- Two of these steady the front wall of an electrics box on a mower's frame. The box weighs about 12 kg and also has three M5 screws in each side.
- Datum: the foot of the box's front wall, level with the top of the frame's cross tube.
- The cross tube is 30 mm square and lies from 4 to 34 mm ahead of the wall.
- The wall has an M5 thread 19 mm up, with its screw put in from the front.
- An upright M6 bolt must stand 54 mm ahead of the wall, head below and nut on top.
- Vibration from a petrol engine, rain and hosing.
- 600 a year.

A vertical wall and a horizontal tube call for an angle. I cut it from 4 mm S235 and fold it once, with a 4 mm inner radius. Eight screws share the box's weight, so each tab carries little, and 4 mm gives a sound weld to the tube.

The upright leg is 31 mm high. Its 5.5 mm hole sits at 19 mm, where the screw's head lies flat, well above the bend.

The foot is 66 mm long. It crosses the whole tube and reaches past it, so the M6 bolt's head hangs clear ahead of the tube. About 9 mm of steel remains in front of the 6.6 mm hole.

The tab is 40 mm wide, and its free corners have 4 mm radii. It is welded to the cross tube before coating.

The part in build123d (millimetres):

```python
"""Box tab. An angle on the cross member, about the box's front lower edge."""

import math
from build123d import *

RAIL = 40
RAIL_Z = 277
LUG_T = 4
TAB_WIDE = 40
TAB_BOLT_Z = 316
TAB_HIGH = 31
TAB_FOOT = 66
TAB_STUD = 54
CLEAR = {3: 3.4, 4: 4.5, 5: 5.5, 6: 6.6, 8: 9, 10: 11, 12: 13}


def sin(angle):
    return math.sin(math.radians(angle))


def cos(angle):
    return math.cos(math.radians(angle))


def step(start, length, angle):
    """The point that lies so far from start, in that direction."""
    return start[0] + length * cos(angle), start[1] + length * sin(angle)


def bearing_of(a, b):
    return math.degrees(math.atan2(b[1] - a[1], b[0] - a[0]))


RAIL_TOP = RAIL_Z + RAIL / 2
UP = (Align.CENTER, Align.CENTER, Align.MIN)


def folded(points, thickness, bend):
    """The section of a sheet whose middle follows points, with that inner bend radius."""
    ways, r = [bearing_of(a, b) for a, b in zip(points, points[1:])], bend + thickness / 2
    with BuildSketch(mode=Mode.PRIVATE) as section:
        with BuildLine():
            for side in (-thickness / 2, thickness / 2):
                here = step(points[0], side, ways[0] + 90)
                for corner, arrive, leave in zip(points[1:], ways, ways[1:]):
                    turn = (leave - arrive + 180) % 360 - 180
                    hand = math.copysign(1, turn)
                    centre = step(corner, r / cos(turn / 2), arrive + turn / 2 + 90 * hand)
                    arc = [step(centre, r - hand * side, arrive + turn * f - 90 * hand) for f in (0, 0.5, 1)]
                    Line(here, arc[0])
                    ThreePointArc(*arc)
                    here = arc[-1]
                Line(here, step(points[-1], side, ways[-1] + 90))
            for end, way in ((points[0], ways[0]), (points[-1], ways[-1])):
                Line(step(end, thickness / 2, way - 90), step(end, thickness / 2, way + 90))
        make_face()
    return section.sketch


def at(x, y, z, way=(0, 0, 1), across=None):
    """A place whose z points that way."""
    return Location(Plane((x, y, z), x_dir=across or ((0, 1, 0) if abs(way[0]) > 0.5 else (1, 0, 0)), z_dir=way))


t = LUG_T / 2
with BuildPart() as tab:
    with BuildSketch(Plane.XZ):
        add(folded([(-TAB_FOOT, t), (-t, t), (-t, TAB_HIGH)], LUG_T, LUG_T))
    extrude(amount=TAB_WIDE / 2, both=True)
    fillet(tab.edges().filter_by(Axis.Z).group_by(Axis.X)[0] + tab.edges().filter_by(Axis.X).group_by(Axis.Z)[-1], 4)
    with Locations((-TAB_STUD, 0, 0)):
        Cylinder(CLEAR[6] / 2, LUG_T, align=UP, mode=Mode.SUBTRACT)
    with Locations(at(0, 0, TAB_BOLT_Z - RAIL_TOP, (-1, 0, 0))):
        Cylinder(CLEAR[5] / 2, LUG_T, align=UP, mode=Mode.SUBTRACT)

result = tab.part
```
